A small air cylinder slides a workpiece nest to and fro. The lug hangs under the nest and takes the cylinder's push and pull.

Taking the nest's underside as datum:
- the nest is 8 mm thick, with two counterbored M4 holes 34 apart, across the direction of push;
- the cylinder's joint ends in an M5 stud 7 long, midway between those holes and 9 below the datum;
- the force is 100 N either way, many times an hour;
- a fixed plate lies 34 below, and guide blocks start 68 to either side.

600 are needed a year, for indoor use.

The part has to turn a 100 N push into a load on two screws, and a plain bar does that. I saw it from 6061-T6 flat bar, 44 x 18 x 10, then tap and anodise it.

The M5 thread goes right through the 10 mm thickness, so the 7 mm stud engages fully. It lies 9 down, in the middle of the height. The two M4 threads enter from the top, 17 either side of it, so the holes never meet, and 3 mm of metal remains outside them.

The push acts 9 mm below the joint face and tips the lug about its edge, 5 mm from the screws. That is 100 x 9 / 5 = 180 N on two M4 screws, a small part of their preload. The lug ends 18 down, 16 above the fixed plate.

The model, in build123d:

```python
"""Push lug."""

from build123d import *

PX = (1, 0, 0)
PY = (0, 1, 0)
PZ = (0, 0, 1)


def seat(origin, z, x=None):
    """A place from its origin and the ways of its z and x."""
    return Plane(origin, x_dir=x or (PY if abs(z[0]) > 0.1 else PX), z_dir=z).location


def spots(way, xs, ys, zs):
    """A grid of places on a face that looks toward way."""
    xs, ys, zs = ([v] if isinstance(v, (int, float)) else v for v in (xs, ys, zs))
    return [seat((x, y, z), way) for x in xs for y in ys for z in zs]


def pair(half, middle=0):
    return middle - half, middle + half


def below(pattern, depth):
    return [spot * Pos(0, 0, -depth) for spot in pattern]


PITCH = {2.5: 0.45, 3: 0.5, 4: 0.7, 5: 0.8, 6: 1.0, 8: 1.25}
NEST_SIZE = (78, 220, 8)
NEST_Z = 46
LUG_SIZE = (10, 44, 18)
LUG_SCREWS = spots(PZ, 0, pair(17), NEST_SIZE[2])
CYLINDER_Z = 37
CUT = Mode.SUBTRACT
DOWN = (Align.CENTER, Align.CENTER, Align.MAX)


def block(xs, ys, zs, mode=Mode.ADD):
    with Locations((min(xs), min(ys), min(zs))):
        Box(*(abs(b - a) for a, b in (xs, ys, zs)), align=Align.MIN, mode=mode)


def drill(pattern, diameter, depth):
    with Locations(*pattern):
        Cylinder(diameter / 2, depth, align=DOWN, mode=CUT)


def tap_through(pattern, thread, depth):
    drill(pattern, thread, depth)


def tap(pattern, thread, depth):
    """Blind threads, drilled three pitches deeper."""
    drill(pattern, thread, depth)
    drill(pattern, thread - PITCH[thread], depth + 3 * PITCH[thread])


t, width, height = LUG_SIZE
with BuildPart() as lug:
    block(pair(t / 2), pair(width / 2), (-height, 0))
    tap(below(LUG_SCREWS, NEST_SIZE[2]), 4, 6)
    tap_through(spots(PX, t / 2, 0, CYLINDER_Z - NEST_Z), 5, t)

result = lug.part
```
